Each lift arm of the drone bolts to a tube under the wing. Design the half of this joint that stays on the aircraft; one design must serve all four stations.

Datum: centre of the joint face; z along the tube towards the wing, x sideways, y up, in mm. The tube is anodised aluminium, 25 outside and 22 inside. It runs through your part and stands 12 beyond the face, as a pilot for the arm. A 3 mm hole crosses it sideways at z = 10.5; a plastic electrical socket inside the tube has screw pilots there. At the two front stations the wing's printed nylon pylon starts at z = 38, round the tube's upper half.

The arm's half has 4.5 holes at (±18, ±10.5), a 6 thick plate and a 3.3 dowel hole 19 to one side. For the other direction of rotation that hole is on the opposite side, and a wrong arm must not fit.

Worst load: 56 N upwards, 468 from the face. The tube must neither slip nor turn. Outdoors, bolted and unbolted every working day. 100 a year.

56 N at 468 mm is 26 N m at the face. With the joint pivoting on its upper edge, each lower bolt takes about 470 N. Daily bolting and a lasting clamp rule out nylon, which creeps, so the flange is milled from 6061-T6 in three set-ups and anodised.

The plate is 46 mm wide and 6 mm thick, with four M4 threads, so the bolts need no nuts. In bare aluminium, daily bolting would wear these threads until they strip, so all four are stainless steel wire thread inserts, M4 and 4 mm long. Their holes are drilled 4.2 mm and tapped for the inserts, which go in after anodising and sit just below the joint face. A sleeve 37 mm long grips the tube with a wall of about 2.2 mm. Its bore is 25.05 mm, which leaves room for the anodising. At the front stations the sleeve stops 1 mm short of the pylon. At 38 mm it would end right on the pylon, with no gap for the print's error, and a pylon slightly too long would hold the flange off its key hole.

Below the sleeve a keel is slit 1.5 mm wide along its whole length, and one M4 screw pinches it. Friction shouldn't be all that keeps a rotor upright, so a side screw at z = 10.5 passes through sleeve and tube into the socket. It keys the tube and holds the socket in place.

Two reamed 3 mm holes lie 19 mm to either side. The dowel is pressed into one of them, according to the rotor's direction, so a single part serves every station.

CAD program (build123d, mm):

```python
"""Rail flange. Its dowel is pressed into one of two holes, by the hand of the rotor that it takes."""

import math
from build123d import *

SIDES = (1, -1)  # the two signs, for either axis
CLEAR = {2: 2.2, 3: 3.4, 4: 4.5}  # clearance holes
FLANGE_SIZE, FLANGE_T, FLANGE_R, FLANGE_BOLTS = (46, 32), 6, 4, (36, 21)
RAIL_FLANGE_LONG = 37  # ends 1 short of the front pylons
SLEEVE_D = 29.5
KEEL_HALF, KEEL_DEPTH, SLIT = 6, 24, 1.5
PINCH_Y, PINCH_Z, PINCH_SEAT, PINCH_SPOT = -18, 26, 5, 8
BORE_CHAMFER, CLAMP_BORE = 0.5, 25.05  # with room for the anodising
DOWEL_D = 3
DOWEL_X = 19
RAIL_KEY_Z, ARM_KEY_Z, KEY_SEAT, KEY_SPOT, KEY_HOLE = 10.5, 22, 14, 7, 3  # one screw keys each flange to its tube and holds the plug or socket inside
HERE, ADD, CUT = Location(), Mode.ADD, Mode.SUBTRACT
X = Vector(1, 0, 0)
Z = Vector(0, 0, 1)


def aim(point, way, x_dir=None):
    """A place at a point, with its z along a way. A screw's place is under its head, z toward the driver."""
    return Location(Plane(origin=point, z_dir=way, x_dir=x_dir))


def both(half):
    return -half, half


def corners(size):
    return [(i * size[0] / 2, j * size[1] / 2) for i in SIDES for j in SIDES]


def block(x, y, z, *places, mode=ADD):
    """A box between two values on each axis, at each place."""
    middle = Pos(sum(x) / 2, sum(y) / 2, sum(z) / 2)
    with Locations(*[place * middle for place in places or [HERE]]):
        Box(*(abs(b - a) for a, b in (x, y, z)), mode=mode)


def barrel(d, z, *places, mode=ADD):
    with Locations(*[place * Pos(0, 0, sum(z) / 2) for place in places or [HERE]]):
        Cylinder(d / 2, abs(z[1] - z[0]), mode=mode)


def bore(d, z, *places):
    barrel(d, z, *places, mode=CUT)


def flange_sleeve():
    """The sleeve round the tube, with the flanks of its keel tangent to it."""
    angle = math.atan2(-KEEL_DEPTH, KEEL_HALF) + math.acos(SLEEVE_D / 2 / math.hypot(KEEL_HALF, KEEL_DEPTH))
    x, y = SLEEVE_D / 2 * math.cos(angle), SLEEVE_D / 2 * math.sin(angle)
    with BuildSketch() as sleeve:
        with BuildLine():
            Polyline((-x, y), (-KEEL_HALF, -KEEL_DEPTH), (KEEL_HALF, -KEEL_DEPTH), (x, y))
            ThreePointArc((x, y), (0, SLEEVE_D / 2), (-x, y))
        make_face()
    return sleeve.sketch


def flange_plate():
    side = [(KEEL_HALF, -KEEL_DEPTH), (FLANGE_SIZE[0] / 2, 2 - FLANGE_SIZE[1] / 2), (FLANGE_SIZE[0] / 2, FLANGE_SIZE[1] / 2)]
    with BuildSketch() as plate:
        Polygon(*side, *[(-x, y) for x, y in reversed(side)], align=None)
        fillet(plate.vertices().filter_by(lambda v: abs(v.X) > KEEL_HALF + 1), FLANGE_R)
    return plate.sketch


PINCH_SCREW = aim((PINCH_SEAT, PINCH_Y, PINCH_Z), X)
RAIL_KEY, ARM_KEY = (aim((KEY_SEAT, 0, z), X) for z in (RAIL_KEY_Z, ARM_KEY_Z))
FLANGE_HOLES = [Pos(x, y, 0) for x, y in corners(FLANGE_BOLTS)]
long = RAIL_FLANGE_LONG
bolt_hole = 4.2  # drilled for M4 wire thread inserts, 4 long
key = RAIL_KEY
bores = [(CLAMP_BORE, 0, RAIL_FLANGE_LONG)]
dowel_holes = [(DOWEL_D, x) for x in both(DOWEL_X)]

with BuildPart() as piece:
    extrude(flange_sleeve(), amount=long, dir=Z)
    extrude(flange_plate(), amount=FLANGE_T, dir=Z)
    for d, *span in bores:
        bore(d, span)
    for d, x in dowel_holes:
        bore(d, (0, FLANGE_T), Pos(x, 0, 0))
    ends = piece.faces().sort_by(Axis.Z)
    chamfer([wire.edge() for wire in ends[0].inner_wires() + ends[-1].inner_wires() if wire.edge().radius > DOWEL_D / 2 + 0.01], BORE_CHAMFER)
    bore(bolt_hole, (0, FLANGE_T), *FLANGE_HOLES)
    bore(PINCH_SPOT, (0, 20), PINCH_SCREW)
    bore(CLEAR[4], (-PINCH_SEAT, 0), PINCH_SCREW)
    bore(4, (-25, 0), PINCH_SCREW)
    bore(KEY_SPOT, (0, 20), key)
    bore(KEY_HOLE, (-5, 0), key)
    block(both(SLIT / 2), (-KEEL_DEPTH - 1, 0), (0, long), mode=CUT)

result = piece.part
```
